A welded cable reel slides by hand onto an overhung shaft, and this is its outer hub. Measure from the plane of its eight spokes, outward positive. The spokes are 18 mm thick, 45 degrees apart, and end 35 mm from the axis. On the inward side a steel tube, 70 mm outside and 60 mm inside, begins at -20 mm. It leads to the reel's inner hub, 220 mm away, whose bore is 40 mm and runs from -255 to -175 mm.

The shaft is 34.92 mm thick, with a 1.5 mm bevel at its end. It comes through the inner hub first, with 2.5 mm of slack all round, so it arrives off-centre. At +22 mm, midway between two spokes, it has a flat-floored hole, its floor 12 mm from the axis. An M12 x 20 dog-point screw must seat there and keep the reel on. Nothing may stand out to catch a sleeve.

Half the 2,160 N reel and, at the drive's peak, 1,900 x 210 / 220 N of line pull across it make 2.1 kN. Yearly need: 200.

The hub must join spokes and tube, find the shaft's end by itself and hold a retaining screw. I turn it from S235 bar, which welds well to both.

It is 70 mm across, to meet the spokes and match the tube. A 59.5 mm spigot, 5 mm long, centres the tube, and a 3 mm bevel at the shoulder makes room for the weld.

The bore is 35 mm, 0.08 mm over the shaft, so that the reel slides by hand. Welding would spoil that fit, so it is bored afterwards, in line with the inner hub. At the inward end an 11.5 mm funnel opens it to 58 mm and catches the off-centre shaft, even if the reel isn't held level. Left to droop, the reel tilts on the inner hub and brings the shaft's end about 12 mm off-centre; the funnel and the shaft's bevel take 13 mm. With a 10 mm funnel they would take only 11.5 mm, and the shaft would butt on the hub. The bevel on the spigot's end is only 0.5 mm, to leave room for the funnel's mouth.

The M12 thread lies 22 mm outside the spokes' plane. The hub runs out to 35 mm, which leaves 7 mm of steel beyond the thread. With its dog on the floor at 12 mm, the 20 mm screw ends at 32 mm, 3 mm below the surface.

CAD program (OpenSCAD, mm):

```openscad
// Hub. The spokes meet it at z = 0; outward is -z, and the screw lies toward +y.

$fn = 96;

// both hubs are tapped before welding, and bored in line after it
HUB_D = 70;
HUB_OUT = 35;
HUB_BEVEL = 1;
BORE_BEVEL = 1.5;
// the funnel leads the shaft's end into the outboard hub
HUB_BORE = 35;
HUB_IN = 25;
HUB_FUNNEL = 11.5;
// the tube between the hubs keeps the shaft's bending out of the spokes
HUB_TUBE_WALL = 5;
HUB_SPIGOT_L = 5;
// small, to leave room for the funnel's mouth
HUB_SPIGOT_BEVEL = 0.5;
WELD_BEVEL = 3;
HUB_SPIGOT_D = HUB_D - 2 * HUB_TUBE_WALL - 0.5;
HUB_SCREW_D = 12;
HUB_SCREW_AT = 22;

module hub_body() {
    shoulder = HUB_IN - HUB_SPIGOT_L;
    rotate_extrude()
        polygon([
            [HUB_BORE / 2 + BORE_BEVEL, -HUB_OUT],
            [HUB_D / 2 - HUB_BEVEL, -HUB_OUT],
            [HUB_D / 2, -HUB_OUT + HUB_BEVEL],
            [HUB_D / 2, shoulder - WELD_BEVEL],
            [HUB_D / 2 - WELD_BEVEL, shoulder],
            [HUB_SPIGOT_D / 2, shoulder],
            [HUB_SPIGOT_D / 2, HUB_IN - HUB_SPIGOT_BEVEL],
            [HUB_SPIGOT_D / 2 - HUB_SPIGOT_BEVEL, HUB_IN],
            [HUB_BORE / 2 + HUB_FUNNEL, HUB_IN],
            [HUB_BORE / 2, HUB_IN - HUB_FUNNEL],
            [HUB_BORE / 2, -HUB_OUT + BORE_BEVEL]
        ]);
}

module hub() {
    difference() {
        hub_body();
        // M12
        translate([0, 0, -HUB_SCREW_AT])
            rotate([-90, 0, 0])
                cylinder(d = HUB_SCREW_D, h = HUB_D);
    }
}

hub();
```
